Inside the 10 kV cabinet, each phase has to get from the foot of its roof bushing down to the upper fuse clip. Please design the conductor; 900 a year, three per station.

The datum is the clip's M10 bolt, where the conductor's rear face rests on a thin spring plate on a porcelain post. The fuse stop and clip are clamped on in front. The bushing's M12 stem is upright, 237.2 mm in front of the datum. The brass face that the conductor meets there is 378.5 mm above the datum, looks down and is 20 mm wide. A 29 mm conical washer and a nut press from below.

It carries 5.8 A, and 6.3 kA for a moment in a fault. Nothing else supports it. Keep 120 mm of air to earthed steel under 75 kV impulse: the post's rail is 131 mm behind the datum face, the roof 174 mm above the brass face. The phases are 285 mm apart. Unheated and damp, −45 to +40 °C.

The two contact faces are at right angles, one upright and one level, so a flat bar with a single 90° bend joins them.

The bar is 30 × 5 mm aluminium. At 5.8 A that is only 0.04 A/mm², and even the fault's 6,300/150 = 42 A/mm² is bearable for a moment, so copper would gain nothing. The width comes from the bolted ends: beside the 13.5 mm hole for the M12 stem, 8 mm of metal is left on each side. At 5 mm thick the bar holds its shape between its two bolts.

The upright leg rises straight from the clip, so the gap to the rail behind stays at 131 mm all the way up. The level leg runs forward just under the bushing, 174 mm below the roof. Each end extends 18 mm past the centre of its hole, and its corners are rounded to 8 mm, because sharp live corners start discharges.

It is laser-cut, bent once and tinned all over. Bare aluminium would oxidise at the joints and corrode against brass in damp air.

The model, in FreeCAD:

```python
"""Upper link."""

import math

import FreeCAD as App
import Part
from FreeCAD import Vector

BACK, UP = Vector(0, 1, 0), Vector(0, 0, 1)
SIDES = (-1, 1)
SHEET = 2
BAR_W, BAR_T = 30, 5
CLEAR = {3: 3.4, 4: 4.5, 5: 5.5, 6: 6.6, 8: 9, 10: 11, 12: 13.5, 16: 17.5}
LV_D = 400
HV_Z, HV_H, HV_D = 1573, 1145, 600
ROOF_Z = HV_Z + HV_H
HV_BACK = LV_D + HV_D
STEM_KEY, KEY_SLOT, KEY_CUSHION_T = (44, 20, 12), (21, 6), 1
KEY_DROP = STEM_KEY[2] + KEY_CUSHION_T - KEY_SLOT[1]  # how far the key stands below the foot
ENTRY_Y = 600
ENTRY_TAIL = 170
FUSE_Z = 2000
FUSE_BODY = 292
FUSE_CAP_L = 33
CLIP_Z = [FUSE_Z + s * (FUSE_BODY + FUSE_CAP_L) / 2 for s in SIDES]
FUSE_RAIL = (80, 30, 150)
POST_H = 130
BACKING_T = 0.8
LINK_Y = HV_BACK - SHEET - FUSE_RAIL[1] - POST_H - BACKING_T


def hole(d, point, way=UP, reach=15):
    """A round hole that runs this far to both sides of the point."""
    return Part.makeCylinder(d / 2, 2 * reach, point - way * reach, way)


def folded(foot, tip, top, t):
    """The section of a bar that rises from foot to top and bends forward to tip, with the inside radius t."""
    def at(y, z):
        return Vector(-BAR_W / 2, y, z)

    r = 2 * t  # outside radius of the bend
    cy, cz = -r, top - r
    k = math.sqrt(0.5)
    outer = [at(0, cz), at(cy + r * k, cz + r * k), at(cy, top)]
    inner = [at(cy, top - t), at(cy + t * k, cz + t * k), at(-t, cz)]
    edges = [
        Part.LineSegment(at(0, foot), outer[0]).toShape(),
        Part.Arc(*outer).toShape(),
        Part.LineSegment(outer[2], at(tip, top)).toShape(),
        Part.LineSegment(at(tip, top), at(tip, top - t)).toShape(),
        Part.LineSegment(at(tip, top - t), inner[0]).toShape(),
        Part.Arc(*inner).toShape(),
        Part.LineSegment(inner[2], at(-t, foot)).toShape(),
        Part.LineSegment(at(-t, foot), at(0, foot)).toShape(),
    ]
    return Part.Face(Part.Wire(edges))


def round_ends(part):
    """Rounds the corners of the bar at both ends."""
    corners = [e for e in part.Edges if abs(e.Length - BAR_T) < 1e-4]
    return part.makeFillet(8, corners)


y, z = ENTRY_Y - LINK_Y, ROOF_Z - ENTRY_TAIL - KEY_DROP - CLIP_Z[1]
part = folded(-18, y - 18, z, BAR_T).extrude(Vector(BAR_W, 0, 0))
part = round_ends(part)
part = part.cut(hole(CLEAR[10], Vector(0, 0, 0), BACK))
part = part.cut(hole(CLEAR[12], Vector(0, y, z)))

result = part
Part.show(result)
```
